Inside a thruster's oil space, a gear carrier turns two magnet cores at up to 710 rpm. Design the shaft between them. Zero is the carrier's end face, positive towards the tip.
- Carrier: bore 32 mm, 66 long and open to a wider room behind, with a 10 × 8 × 56 key. An M8 × 20 screw with a 4 mm washer draws the shaft in from behind.
- Cores: bore 35 mm, together from 163 to 339, each 88 long with a 10 × 8 × 56 key at its middle. Both must stand at the same angle as the carrier's key.
- An M30 × 1.5 lock nut, 7 thick, clamps the cores.
- Tip bearing 6205, 25 × 52 × 15, from 347 to 362. Its outer ring floats.
- Torque: 270 Nm at most, reversing.
- Room: 88 mm across between carrier and cores, inside fixed walls.
- 60 a year.

The hardest place is the 32 mm tail with its keyseat. Reckoned as a 27 mm round, 270 Nm gives 70 MPa of shear. The key's flank, 3 × 46 mm, sees 270 / 0.016 / 138 = 122 MPa. 42CrMo4 carries both with margin.

The middle stays at 45 mm, the size of the bright bar, so only the ends are turned. Its two shoulders do the locating: one is drawn against the carrier, the other stops the cores at 163. The tail is 65.5 mm long, half a millimetre short of its bore, so the washer bears on the carrier and not on the tail's end, and the screw pulls the shoulder tight.

The core seat ends at 335, 4 mm inside the cores, so the nut clamps them before it runs out of thread. A 3 mm relief lets the thread start clean.

All three keyseats are milled in line. The seats are ground: 0.02 mm of play for carrier and cores, and a light press for the tip bearing.

The part in build123d (millimetres):

```python
"""Coupling shaft."""

from collections import namedtuple
from math import radians, tan
from build123d import *

Bolts = namedtuple("Bolts", "size length pcd angles")
Bearing = namedtuple("Bearing", "bore outside width")
Key = namedtuple("Key", "width height length shaft_depth hub_depth")
close_fit = 0.02
bearing_grip = 0.012  # k5
edge = 0.5
lead_in = 1
pitch = {3: 0.5, 4: 0.7, 5: 0.8, 6: 1, 8: 1.25}
relief_w = 3
tail_bearing = Bearing(25, 52, 15)
carrier_x = 466
carrier_l = 139
carrier_room_l = 73
carrier_bore = 32
magnet_x = 771
magnet_l = 85
core_bore = 35
core_collar = 3
core_x, core_l = magnet_x + magnet_l, magnet_l + core_collar
coupling_x, coupling_d = carrier_x + carrier_l, 45
coupling_tail = carrier_l - carrier_room_l - 0.5
coupling_key = Key(10, 8, 56, 5, 3.3)
coupling_screw = Bolts(8, 20, 0, [0])
coupling_washer_t = 4
lock_thread = 30
tip_bearing_x = 952


def tap_depth(bolts, grip):
    """Full thread to two pitches past the screw's tip."""
    return bolts.length - grip + 2 * pitch[bolts.size]


def face_down(z):
    return Plane((0, 0, z), x_dir=(1, 0, 0), z_dir=(0, 0, -1))


def half_section(*corners):
    """Corners are (diameter, z). A third number chamfers that corner; a negative one rounds it."""
    with BuildSketch(Plane.XZ) as section:
        Polygon(*[(c[0] / 2, c[1]) for c in corners], align=None)
        for d, z, size in (c for c in corners if len(c) == 3):
            corner = section.vertices().sort_by_distance((d / 2, z, 0))[0]
            chamfer(corner, size) if size > 0 else fillet(corner, -size)
    return section.sketch


def groove(d, depth, start, width):
    return [(d, start), (d - 2 * depth, start), (d - 2 * depth, start + width), (d, start + width)]


def hole_cutter(d, depth, point=False):
    """A hole down from the origin, flat or ending in the drill's point."""
    with BuildPart(mode=Mode.PRIVATE) as cutter:
        revolve(half_section((0, 0), (d, 0), (d, -depth), (0, -depth - point * d / 2 * tan(radians(31)))), Axis.Z)
    return cutter.part


def holes(face, places, d, depth, point=False):
    cutter = hole_cutter(d, depth, point)
    with Locations(*[face.shift_origin((x, y, face.origin.Z)) for x, y in places]):
        add(cutter, mode=Mode.SUBTRACT)


def tapped_holes(face, places, size, depth):
    holes(face, places, size, depth)
    holes(face, places, size - pitch[size], depth + 3 * pitch[size], point=True)


def keyseat(key, shaft_d, z, angle=0):
    """DIN 6885 seat in a shaft, at that angle from +X."""
    with BuildSketch(Plane.YZ.rotated((0, 0, angle)).offset(shaft_d / 2 - key.shaft_depth)) as seat:
        with Locations((0, z)):
            SlotOverall(key.length, key.width, rotation=90)
    extrude(seat.sketch, key.height, mode=Mode.SUBTRACT)


at = lambda x: x - coupling_x
tail, seat, tip = carrier_bore - close_fit, core_bore - close_fit, tail_bearing.bore + bearing_grip
start, end, shoulder = at(core_x - core_l), at(core_x + core_l) - 4, at(tip_bearing_x)
with BuildPart() as shaft:
    revolve(half_section((0, -coupling_tail), (tail, -coupling_tail, lead_in), (tail, 0), (coupling_d, 0, edge), (coupling_d, start, edge), (seat, start),
                         (seat, end, lead_in), *groove(lock_thread, 1.2, end, relief_w)[1:], (lock_thread, shoulder, lead_in), (tip, shoulder),
                         (tip, shoulder + tail_bearing.width, lead_in), (0, shoulder + tail_bearing.width)), Axis.Z)
    keyseat(coupling_key, carrier_bore, -coupling_tail / 2)
    for way in (-1, 1):
        keyseat(coupling_key, core_bore, at(core_x + way * core_l / 2))
    tapped_holes(face_down(-coupling_tail), [(0, 0)], coupling_screw.size, tap_depth(coupling_screw, coupling_washer_t))

result = shaft.part
```
